Between the joint and the rear flange of a car's propeller shaft, this part carries 2,000 N m at up to 6,000 rpm. Its ends butt against the shoulders of two forgings, 666 mm apart; each forging has a spigot of 55.38 mm diameter and 16 mm length that must sit tight inside, and a shoulder that is 56.5 mm across at the root of a weld groove, whose far wall rises to 63.5 mm. The shaft is held 44 mm beyond one end and 76 mm beyond the other, its first bending speed has to lie above 7,500 rpm, and it runs in road spray within 110 mm diameter. Plan for 50,000 a year.

Torque and whirling both favour a thin, wide tube. I take drawn S355 tube, 60 mm outside with a 2.5 mm wall, and saw it to 666 mm.

The ends are bored to 55.3 mm for 16 mm, which makes the spigots 0.08 mm tight. That bore is also the weakest section. Shear there is 169 MPa at 2,000 N m, against a shear yield of 355 / √3 = 205 MPa. A 60 x 2 mm tube would have a 56 mm bore, and the spigots would be loose.

Over the 786 mm between its supports, a plain tube of this size first bends at about 16,000 rpm, if the ends are rigid.

Each end is bevelled from 60 mm down to 56.5 mm over 1 mm of length, to form the tube's side of the weld groove. Paint follows once the shaft is welded and balanced.

The part in OpenSCAD (millimetres):

```openscad
// Rear tube.

$fn = 96;

REAR_FACE = -786;
TUBE_D = 60;
TUBE_WALL = 2.5;
SEAT_D = 55.3;
SPIGOT_L = 16;
ROOT_D = 56.5;  // a 70 degree groove down to the spigot's shoulder, which the weld fills
BEVEL_W = 1;
FLANGE_L = 44;
YOKE_L = 76;
REAR_TUBE_L = -REAR_FACE - FLANGE_L - YOKE_L;

TUBE_SEAT = [
    [SEAT_D / 2 + 0.3, 0],
    [SEAT_D / 2, 0.4],
    [SEAT_D / 2, SPIGOT_L],
    [TUBE_D / 2 - TUBE_WALL, SPIGOT_L + 1]
];
TUBE_BEVEL = [[ROOT_D / 2, 0], [TUBE_D / 2, BEVEL_W]];
length = REAR_TUBE_L;

function reversed(points) = [for (i = [len(points) - 1 : -1 : 0]) points[i]];

module tube() {
    end = concat(reversed(TUBE_SEAT), TUBE_BEVEL);
    rotate_extrude()
        polygon(concat(end, [for (p = reversed(end)) [p[0], length - p[1]]]));
}

tube();
```
